The wrist reducer of a robot is open at its input end, and this lid keeps its grease in and dirt out. Take the reducer's end face as the datum. It is a ring from 156 mm to 182 mm diameter, and threads may be cut into it. A flange of 221 mm diameter lies 12 mm further down; it carries 24 sunk screws on a 202 mm circle, which should be hidden from dirt too. Nothing inside rises above the datum. On the lid goes a separate trim cover of 188 mm, held by four M5 screws on a 64 × 85 mm rectangle. Whatever fastens the lid itself should be hidden beneath that cover. There is no pressure, only splashing grease and washing. 400 a year.

Only 13 mm of ring width is there for sealing and fastening, so both are kept small. An O-ring of 158 × 2.5 mm sits in a groove 3 mm wide and 2 mm deep, and six M5 screws stand just outside it on a 171 mm circle.

The plate is 6 mm thick and 221 mm across, flush with the reducer's flange. Its rim reaches 11.5 mm down and ends 0.5 mm above that flange. The rim covers the case screws, and the gap lets the lid bear on the sealing face alone.

In the middle a seat of 124 mm diameter rises to 13 mm. That leaves 7 mm under the trim cover for the screw heads. It also lets the four M5 threads end blind, so they open no way to the grease. All this is round, so it is turned from a 6061-T6 slug, drilled and painted.

The part in build123d (millimetres):

```python
"""Reducer lid."""

import math
from typing import NamedTuple
from build123d import *

FINE_PITCH = 1.5  # of plugs, ports and sockets
CORD, CORD_GROOVE = 2.5, (3, 2)  # O-rings under covers
PITCH = {3: 0.5, 4: 0.7, 5: 0.8, 6: 1, 8: 1.25, 10: 1.5, 12: 1.75, 16: 2, 20: 2.5, 24: 3}
CLEARANCE = {3: 3.4, 4: 4.5, 5: 5.5, 6: 6.6, 8: 9, 10: 11, 12: 13.5, 16: 17.5, 24: 26}
HEAD = {3: 5.5, 4: 7, 5: 8.5, 6: 10, 8: 13, 10: 16, 12: 18, 16: 24}  # ISO 4762


class Reducer(NamedTuple):
    """Lengths run from the output face toward the input. Carrier screws stand in three groups, between the cranks: rings of (circle, count, step)."""

    outside: float
    spigot: float
    carrier: float
    flange_from: float
    flange_to: float
    length: float
    case_screw: int
    case_circle: float
    case_count: int
    carrier_screw: int
    carrier_rings: tuple
    sun: float
    case_sunk: float = 0


SWIVEL_REDUCER = Reducer(221, 182, 156, 48, 68, 80, 8, 202, 24, 10, ((136, 4, 16), (100, 2, 22)), 24, case_sunk=9)  # the wrist reducer under the lid
ROUND_COVER_SCREWS = (64, 85)
REDUCER_LID = (124, 13)
REDUCER_LID_PLATE = 6
REDUCER_LID_CIRCLE = 171
REDUCER_LID_RING = 158
X, Y, Z = Vector(1, 0, 0), Vector(0, 1, 0), Vector(0, 0, 1)


def polar(radius, angle):
    return radius * math.cos(math.radians(angle)), radius * math.sin(math.radians(angle))


def facing(way, x=0, y=0, z=0):
    """A plane at a point that looks one way."""
    return Plane((x, y, z), Y if abs(way.X) > 0.5 else X - way * way.X, way)


def ring(circle, count, start=0):
    return [polar(circle / 2, start + k * 360 / count) for k in range(count)]


def corners(width, height):
    return [(u * width / 2, v * height / 2) for u in (-1, 1) for v in (-1, 1)]


def turned(profile, at=Plane.XY, mode=Mode.ADD):
    """Revolves corners (r, z) or (r, z, fillet) about the plane's normal."""
    with BuildSketch(Plane(at.origin, at.x_dir, -at.y_dir)) as half:
        Polygon(*[p[:2] for p in profile], align=None)
        for r, z, radius in (p for p in profile if len(p) == 3):
            fillet(half.vertices().sort_by_distance((r, z, 0))[0], radius)
    revolve(half.sketch, Axis(at.origin, at.z_dir), mode=mode)


class Groove(NamedTuple):
    """A seal's groove along a closed line, milled down to its plane."""

    name: str
    at: Plane
    line: Wire
    d: float
    height: float

    def cut(self):
        with BuildSketch(self.at) as band:
            add(Face(self.line.offset_2d(self.d / 2)))
            add(Face(self.line.offset_2d(-self.d / 2)), mode=Mode.SUBTRACT)
        extrude(band.sketch, self.height, dir=self.at.z_dir, mode=Mode.SUBTRACT)

    @property
    def middle(self):
        return self.at.offset(self.height / 2).location


def seal_groove(face, outline, size):
    return Groove("seal groove", face.offset(-size[1]), outline.wire(), *size)


class Holes(NamedTuple):
    """Holes into a plane: "drill", "tap" or "ream". seat: (diameter, height) of a counterbore or spot face above the plane."""

    name: str
    at: Plane
    spots: list
    d: float
    depth: float
    kind: str = "drill"
    through: bool = False
    seat: tuple = ()
    fine: bool = False

    @property
    def pitch(self):
        return FINE_PITCH if self.fine else PITCH[self.d]

    @property
    def drill(self):
        return {"drill": self.d, "ream": self.d - 0.3}.get(self.kind) or self.d - self.pitch

    @property
    def drill_depth(self):
        return self.depth + (0 if self.through else 3 * self.pitch if self.kind == "tap" else 1.5 * (self.kind == "ream"))

    def cut(self):
        r, core, top = self.d / 2, self.drill / 2, self.seat or (self.d, 0.5)
        point = 0 if self.through else core * math.tan(math.radians(20))
        profile = [(0, top[1]), (top[0] / 2, top[1]), (top[0] / 2, 0), (r, 0), (r, -self.depth)]
        profile += [] if self.drill_depth == self.depth else [(core, -self.depth), (core, -self.drill_depth)]
        with BuildPart() as tool:
            turned([*dict.fromkeys(profile), (0, -self.drill_depth - point)])
        add([place * tool.part.solid() for place in self.places()], mode=Mode.SUBTRACT)

    def places(self, frame=Location(), above=0):
        return [frame * self.at.location * Pos(u, v, above) for u, v in self.spots]

    def threads(self):
        ends = zip(self.places(), self.places(above=-self.depth)) if self.kind == "tap" else ()
        return [{"male": False, "d": self.d, "pitch": self.pitch, "from": a.position, "to": b.position} for a, b in ends]


def tapped(name, at, spots, d, depth, **more):
    return Holes(name, at, spots, d, depth, "tap", **more)


def clear(name, at, spots, screw, depth, sunk=0):
    """Clearance holes from the plane that the heads bear on."""
    return Holes(name, at, spots, CLEARANCE[screw], depth, through=True, seat=(HEAD[screw] + (2 if screw > 8 else 1), sunk) if sunk else ())


def named(*cuts):
    return {cut.name: cut for cut in cuts}


def machine(cuts):
    for cut in cuts.values():
        cut.cut()


LID_SKIRT = (SWIVEL_REDUCER.spigot / 2 + 0.1, SWIVEL_REDUCER.flange_to + 0.5 - SWIVEL_REDUCER.length)
REDUCER_LID_PROFILE = [(0, 0), (LID_SKIRT[0], 0), LID_SKIRT, (SWIVEL_REDUCER.outside / 2, LID_SKIRT[1]), (SWIVEL_REDUCER.outside / 2, REDUCER_LID_PLATE, 10),
                       (REDUCER_LID[0] / 2, REDUCER_LID_PLATE), (REDUCER_LID[0] / 2, REDUCER_LID[1], 1), (0, REDUCER_LID[1])]
REDUCER_LID_CUTS = named(clear("screws", facing(Z, z=REDUCER_LID_PLATE), ring(REDUCER_LID_CIRCLE, 6), 5, REDUCER_LID_PLATE),
                         tapped("cover screws", facing(Z, z=REDUCER_LID[1]), corners(*ROUND_COVER_SCREWS), 5, 8.5),
                         seal_groove(facing(-Z), Circle((REDUCER_LID_RING + CORD) / 2), CORD_GROOVE))
profile = REDUCER_LID_PROFILE
cuts = REDUCER_LID_CUTS

with BuildPart() as piece:
    turned(profile)
    machine(cuts)

result = piece.part
```
